The round end of a camera's tilt joint is open, and a visible lid must close it, hide the wiring and keep two plugs in their sockets. The aluminium drum has a recess 17.7 across and 0.6 deep, then a 17.2 bore down to 1.9, all from its outer face; the plugs' backs lie 1.3 below that face and carry foam pads 1.2 thick that should be squeezed to about 0.9, while a cable passes up to 0.65 below the face. No screw may show, fingers press on it with up to 10 N, and 100,000 are needed a year.

The lid is round and in full view, so it is turned from 6061-T6 bar. Its face keeps fine turning rings under the anodising.

With no screws allowed, a skirt holds it. The skirt is 1.2 long and 17.25 across, 0.05 more than the bore. If the drum didn't give at all, the hoop stress would be 0.05 / 17.2 × 69,000 = 200 MPa, below this alloy's yield of about 275. A small lead-in starts it straight.

The face is 17.5 across and 0.6 thick at the rim. It fills the recess flush, with 0.1 all round. Inside, the floor is thinned to 0.4. That leaves 0.9 over the plugs, which squeezes the pads as asked, and 0.25 over the cable. A 10 N press in the middle bends this floor by 0.03 to 0.08, depending on how stiffly the skirt holds its edge, so it doesn't touch the cable.

The part in CadQuery (millimetres):

```python
"""Drum cap. Its skirt is pressed into the drum; its face shows the rings that the lathe leaves.

The skirt's free end lies on z = 0; the face looks up at z = 1.8, flush with the drum's outer face.
"""

import cadquery as cq

LEAD = 0.3  # lead-in chamfer
SEAM = 0.1  # how far the lead-in narrows the skirt's end, on the radius
CAP_D = 17.5
CAP_T = 0.6
CAP_SEAT_D, CAP_SKIRT, CAP_WALL, CAP_FLOOR, CAP_PRESS = 17.2, 1.2, 0.55, 0.4, 0.05

CAP_SEAT, CAP_LONG = (CAP_SEAT_D + CAP_PRESS) / 2, CAP_SKIRT + CAP_T
CAP_OUTLINE = [(CAP_SEAT - SEAM, 0), (CAP_SEAT, LEAD), (CAP_SEAT, CAP_SKIRT), (CAP_D / 2, CAP_SKIRT), (CAP_D / 2, CAP_LONG)]
CAP_INSIDE = (CAP_SEAT_D / 2 - CAP_WALL, CAP_LONG - CAP_FLOOR)

cap = (
    cq.Workplane("XZ")
    .polyline([(0, CAP_INSIDE[1]), CAP_INSIDE, (CAP_INSIDE[0], 0), *CAP_OUTLINE, (0, CAP_LONG)])
    .close()
    .revolve(360, (0, 0), (0, 1))
)

result = cap
```
